Control servos in a survey drone must be changeable from one side, and this part holds three of the four. With the output shaft on the z axis and the case's top at z = 0, the case fills x = -24 to 6 mm, y = -5 to 5 and z = -29.5 to 0; its two flat lugs, 1.5 mm thick and 7 wide, lie at y = -0.75 to 0.75 around z = -15, with holes for 2.2 × 6.5 mm thread-forming screws at x = 9 and -27. The part is bonded to a wall at y = 6.2, the servo comes in from the -y side, and its peak torque is 0.7 N m. With three in an aircraft, 360 are needed a year.

The screws are 36 mm apart, so 0.7 N m puts about 19 N on each, which PA12 takes easily. The part is small and the same in all three places, and sintering needs no tool for 360 a year.

A floor, 1.2 mm thick, lies between the case and the wall. It gives the adhesive a broad face, and the case rests on it. Two posts rise from it beside the case to the lugs' undersides, with 0.2 mm of room at each end of the case. A screw goes 5 mm deep below its lug; post and floor together are 5.45 mm, so the tip stays inside. The pilot holes are 1.7 mm and run right through, which lets the powder out. Nothing reaches over the servo, so it lifts straight out once the two screws are undone.

The part in build123d (millimetres):

```python
"""Servo frame. The servo drops in from the -y side, and its screws face that side."""

from build123d import *

PILOT_D = 1.7
SERVO, SERVO_AXIS, SERVO_EAR_Z, SERVO_HOLES = (30, 10, 29.5), 6, -8, (9, -27)
SERVO_LUG_Z, SERVO_LUG = -15, (7, 1.5)  # the flat lugs of the servos that are screwed down from the side
FAR = 1500
CUT = Mode.SUBTRACT


def block(x=(-FAR, FAR), y=(-FAR, FAR), z=(-FAR, FAR)):
    x, y, z = sorted(x), sorted(y), sorted(z)
    return Solid.make_box(x[1] - x[0], y[1] - y[0], z[1] - z[0], Plane((x[0], y[0], z[0])))


def rod(d, a, b):
    way = Vector(b) - Vector(a)
    return Solid.make_cylinder(d / 2, way.length, Plane(a, z_dir=way))


def frame_floor(posts):
    """About the servo's output; the servo's side lies on it. posts: the span of z in which they stand."""
    length, thick, high = SERVO
    floor = (thick / 2, thick / 2 + 1.2)
    return [block((SERVO_AXIS - length, SERVO_AXIS), floor, (-high, SERVO_EAR_Z)), block((SERVO_HOLES[1] - 3, SERVO_HOLES[0] + 3), floor, posts)]


width, thick = SERVO_LUG
posts = (SERVO_LUG_Z - width / 2, SERVO_LUG_Z + width / 2)
with BuildPart() as frame:
    add(frame_floor(posts))
    add([block((x - 2.9, x + 2.9), (thick / 2, SERVO[1] / 2), posts) for x in (SERVO_HOLES[0] + 0.1, SERVO_HOLES[1] - 0.1)])
    add([rod(PILOT_D, (x, 0, SERVO_LUG_Z), (x, 10, SERVO_LUG_Z)) for x in SERVO_HOLES], mode=CUT)

result = frame.part
```
